The hub joins a motor's magnet ring to the first gear of a reducer and turns at 6,560 rpm with 2.7 N m at peak. Measure from its rear end forwards.

- An encoder disc with a 10.05 mm bore sits at the rear end, up to 3.6.
- Ball bearings 10 x 19 x 5 sit at 3.6 to 8.6 and at 14.7 to 19.7; inner rings are 12.9 mm outside.
- The magnet ring has a 35 mm bore, from 4.1 to 18.1, with an inner stop whose rear face is at 13.3.
- The sun gear, 19.7 to 25.4, has a 9.98 mm seat for 2.8 mm, then a hole of 9.7 mm with flats 8.3 apart.
- An 8 x 12 x 3.5 bearing starts at 25.6.
- A 5.4 mm tube passes through at another speed, in a 5 x 8 x 2.5 bearing at 9.3 to 11.8.

Nothing may reach beyond 30 mm. We need 5,000 a year.

A shaft with a bore and a broad disc should be light and strong, so it is turned from 7075-T6, with windows drilled and flats milled afterwards.

The two 10.008 mm journals grip their bearings lightly, against 12.5 mm shoulders. The disc, 4 mm thick and 34.96 across, carries the magnet ring with a bond gap, and its front face meets the stop. Six 8 mm windows take out 3.4 g.

The front journal runs on as the sun's press seat. Ahead of it are two flats, 8.2 mm apart, which back up the press. Counted there as a tube of 8.2 over 6 mm, the hub sees 35 MPa at 2.7 N m. The 7.99 mm nose takes the last bearing.

The 6 mm bore clears the tube by 0.3 mm all round. From the rear it opens to 8.1 mm, so the tube's bearing can slide in to its 8.02 mm seat; the journal's wall there is still 0.95 mm.

CAD program (CadQuery, mm):

```python
"""Rotor hub, built from its rear end.

Names that end in _Z are places along the whole actuator, whose zero lies 8.5 mm behind that end (CODE_Z)."""

import math
import cadquery as cq

LENGTH = 60
PIN_OUT = 3
FACE_Z = LENGTH - PIN_OUT
EDGE = 0.3  # lead-in chamfer
SLIP = 0.02
BOND = 0.04
BEARING_GRIP = 0.008  # a ball bearing's ring that turns against its load is this tight
AIR = 0.3  # between pieces that pass each other
ROTOR_BEARING = (10, 19, 5, 12.9, 13.3)  # 6800 with rubber seals, front and rear
PILOT_BEARING = (8, 12, 3.5, 9.4, 9.8)  # MR128
TUBE_BEARING = (5, 8, 2.5, 6, 6.4)  # MR85 with rubber seals: it centres the encoder tube in the rotor, and keeps the grease from the board
JOURNAL_D, NOSE_JOURNAL_D = ROTOR_BEARING[0] + BEARING_GRIP, PILOT_BEARING[0] - BEARING_GRIP
TUBE_SEAT_D = TUBE_BEARING[1] + SLIP
NIP = 0.1  # not on this part: the reducer's output flange has a hub this much shorter than its bearing's inner ring
FLANGE_T = 8
SHAFT_BORE = 6
HUB_Z = FACE_Z - FLANGE_T
BEARING_Z = HUB_Z - NIP
CARRIER2_H = 11
CARRIER2_Z = BEARING_Z - CARRIER2_H
CARRIER1_T = 3.5
CARRIER1_Z = CARRIER2_Z - AIR - CARRIER1_T
SUN1_SEAT = 2.8
DRIVE_D = 9.6
DRIVE_FLATS = 8.2
EAR_Z = 7.2
YOKE_BORE = 35
PLATE_Z = 28.2
WAVE_Z = 11.3
WAVE_H = 0.8
REAR_BEARING_Z = WAVE_Z + WAVE_H
FRONT_BEARING_Z = PLATE_Z - ROTOR_BEARING[2]
DISC_Z, DISC_T, WINDOWS, WINDOW_D, WINDOW_CIRCLE = 17.8, 4, 6, 8, 24
DRIVE_Z = PLATE_Z + SUN1_SEAT - 0.2
CODE_GAP = 0.4
SENSOR_H = 0.9
CODE_Z = EAR_Z + SENSOR_H + CODE_GAP


def chamfered(profile):
    """The profile as (radius, z) points, each chamfer as two."""
    corners, points = [(c[0] / 2, c[1]) for c in profile], []
    for k, here in enumerate(corners):
        if len(profile[k]) == 2:
            points.append(here)
            continue
        for other in (corners[k - 1], corners[(k + 1) % len(corners)]):
            share = profile[k][2] / math.dist(here, other)
            points.append(tuple(a + (b - a) * share for a, b in zip(here, other)))
    return points


HUB_SHOULDER_D = ROTOR_BEARING[3] - 0.4
REAR_BEARING_TOP_Z = REAR_BEARING_Z + ROTOR_BEARING[2]
ROTOR_HUB = [(d, z - CODE_Z, *edge) for d, z, *edge in [
    (TUBE_BEARING[1] + 0.1, CODE_Z, 0.2), (JOURNAL_D, CODE_Z, EDGE), (JOURNAL_D, REAR_BEARING_TOP_Z), (HUB_SHOULDER_D, REAR_BEARING_TOP_Z), (HUB_SHOULDER_D, DISC_Z),
    (YOKE_BORE - BOND, DISC_Z, EDGE), (YOKE_BORE - BOND, DISC_Z + DISC_T, 0.2), (HUB_SHOULDER_D, DISC_Z + DISC_T), (HUB_SHOULDER_D, FRONT_BEARING_Z), (JOURNAL_D, FRONT_BEARING_Z),
    (JOURNAL_D, DRIVE_Z - EDGE), (DRIVE_D, DRIVE_Z), (DRIVE_D, CARRIER1_Z, 0.2), (NOSE_JOURNAL_D, CARRIER1_Z),
    (NOSE_JOURNAL_D, CARRIER1_Z + PILOT_BEARING[2] + EDGE, EDGE), (SHAFT_BORE, CARRIER1_Z + PILOT_BEARING[2] + EDGE),
    (SHAFT_BORE, DISC_Z + TUBE_BEARING[2], 0.5), (TUBE_SEAT_D, DISC_Z + TUBE_BEARING[2]), (TUBE_SEAT_D, DISC_Z), (TUBE_BEARING[1] + 0.1, DISC_Z - EDGE)]]

windows = (
    cq.Workplane("XY")
    .polarArray(WINDOW_CIRCLE / 2, 0, 360, WINDOWS)
    .circle(WINDOW_D / 2)
    .extrude(LENGTH)
)
flats = (
    cq.Workplane("XY")
    .workplane(offset=DRIVE_Z - CODE_Z)
    .pushPoints([(0, side * (DRIVE_FLATS + DRIVE_D) / 2) for side in (-1, 1)])
    .rect(2 * DRIVE_D, DRIVE_D)
    .extrude(CARRIER1_Z - DRIVE_Z)
)
hub = (
    cq.Workplane("XZ")
    .polyline(chamfered(ROTOR_HUB))
    .close()
    .revolve(360, (0, 0, 0), (0, 1, 0))
    .cut(windows)
    .cut(flats)
)

result = hub
```
